The stationary core of a two-phase stepper motor is a 21 mm stack of 42 identical sheets. Design the sheet; 210,000 are needed a year.

- Rotor: 25.86 mm across, 50 teeth (7.2 degrees apart), running with 0.07 mm of air a side.
- The motor must make 200 steps a turn.
- Winding: eight coils of 40 turns, 0.4 mm wire, laid in place by a needle through the openings toward the rotor. Coils of one phase are every second one.
- Outside: within the motor's 42.3 mm square.
- Four M3 screws on a 31 mm square run through the stack and clamp it between end caps, which centre themselves in its bore.
- The magnetic field reverses with every few steps, so losses matter.

Eight poles stand 45 degrees apart, which is 6.25 rotor teeth. Each pole is therefore a quarter tooth out of step with the next, and that is what lets two phases make 200 steps. Each pole carries six teeth at the rotor's own pitch.

I use 0.5 mm M400-50A electrical steel, insulated by varnish to limit eddy currents. At this number a progressive die pays. Round 1 mm notches part the teeth and leave them about 0.63 mm wide, more than the sheet's thickness, so they can be punched.

The poles are 3.4 mm wide. Their flux splits two ways, so the yoke needs 1.7 mm and has 2.55 at the flat sides. The slots open 1.4 mm toward the rotor, to let the needle through. Punching can't hold the air gap, so the 26 mm bore is honed after the sheets are bonded into a stack. A sheet punched at that finished size would leave the hone nothing to remove, so its bore is punched at 25.9 mm, for 0.05 mm of stock a side.

The model, in FreeCAD:

```python
"""Stator lamination."""

import math

import FreeCAD as App
import Part
from FreeCAD import Vector

MOTOR_W = 42.3
STATOR_CORNER_D = 50
CORNER_R = 2
BOLT_PITCH = 31
SHEET = 0.5
STATOR_BORE = 26  # as honed in the stack
PUNCHED_BORE = STATOR_BORE - 0.1  # leaves the hone 0.05 a side
ROTOR_TEETH, POLES, POLE_TEETH, NOTCH_D = 50, 8, 6, 1  # round notches part the teeth
POLE_W, SHOE_R, YOKE_R, SLOT_R, MOUTH_W = 3.4, 14.2, 18.6, 0.3, 1.4  # the winding needle passes the slot's mouth
TOOTH_ANGLE = 360 / ROTOR_TEETH
COIL_R = (SHOE_R + YOKE_R) / 2
M3_CLEAR = 3.4
BOLT = BOLT_PITCH / 2
BOLTS = [(-BOLT, BOLT), (BOLT, BOLT), (BOLT, -BOLT), (-BOLT, -BOLT)]


def upright_edges(shape):
    return [e for e in shape.Edges if e.BoundBox.ZLength > SHEET / 2]


def polar_array(shape, start, step, count):
    return [shape.rotated(Vector(0, 0, 0), Vector(0, 0, 1), start + i * step) for i in range(count)]


def motor_outline(corner_d):
    square = Part.makeBox(MOTOR_W, MOTOR_W, SHEET, Vector(-MOTOR_W / 2, -MOTOR_W / 2, 0))
    outline = square.common(Part.makeCylinder(corner_d / 2, SHEET)).Solids[0]
    return outline.makeFillet(CORNER_R, upright_edges(outline))


def octagon(radius):
    """One side faces each pole."""
    corner_r = radius / math.cos(math.pi / POLES)
    angles = [(2 * i + 1) * math.pi / POLES for i in range(POLES)]
    points = [Vector(corner_r * math.cos(a), corner_r * math.sin(a), 0) for a in angles]
    return Part.Face(Part.makePolygon(points + points[:1])).extrude(Vector(0, 0, SHEET))


def slots():
    """The rooms between the poles."""
    pole = Part.makeBox(YOKE_R, POLE_W, SHEET, Vector(YOKE_R / 2, -POLE_W / 2, 0))
    poles = polar_array(pole, 0, 360 / POLES, POLES)
    rooms = octagon(YOKE_R).cut(octagon(SHOE_R)).cut(poles)
    return [room.makeFillet(SLOT_R, upright_edges(room)) for room in rooms.Solids]


def mouths():
    length = 2 * (COIL_R - SHOE_R) + 1
    mouth = Part.makeBox(length, MOUTH_W, SHEET, Vector(SHOE_R - length / 2, -MOUTH_W / 2, 0))
    return polar_array(mouth, 180 / POLES, 360 / POLES, POLES)


def stator_bore(d=STATOR_BORE):
    bore = [Part.makeCylinder(d / 2, SHEET)] + mouths()
    span = (POLE_TEETH - 2) * TOOTH_ANGLE
    # on the -X side, the notch's seam falls in the open bore
    notch = Part.makeCylinder(NOTCH_D / 2, SHEET, Vector(-STATOR_BORE / 2, 0, 0))
    for pole in range(POLES):
        bore += polar_array(notch, pole * 360 / POLES - span / 2, TOOTH_ANGLE, POLE_TEETH - 1)
    return bore


bolt_holes = [Part.makeCylinder(M3_CLEAR / 2, SHEET, Vector(x, y, 0)) for x, y in BOLTS]

lamination = (
    motor_outline(STATOR_CORNER_D)
    .cut(slots())
    .cut(stator_bore(PUNCHED_BORE))
    .cut(bolt_holes)
)

result = lamination
Part.show(result)
```
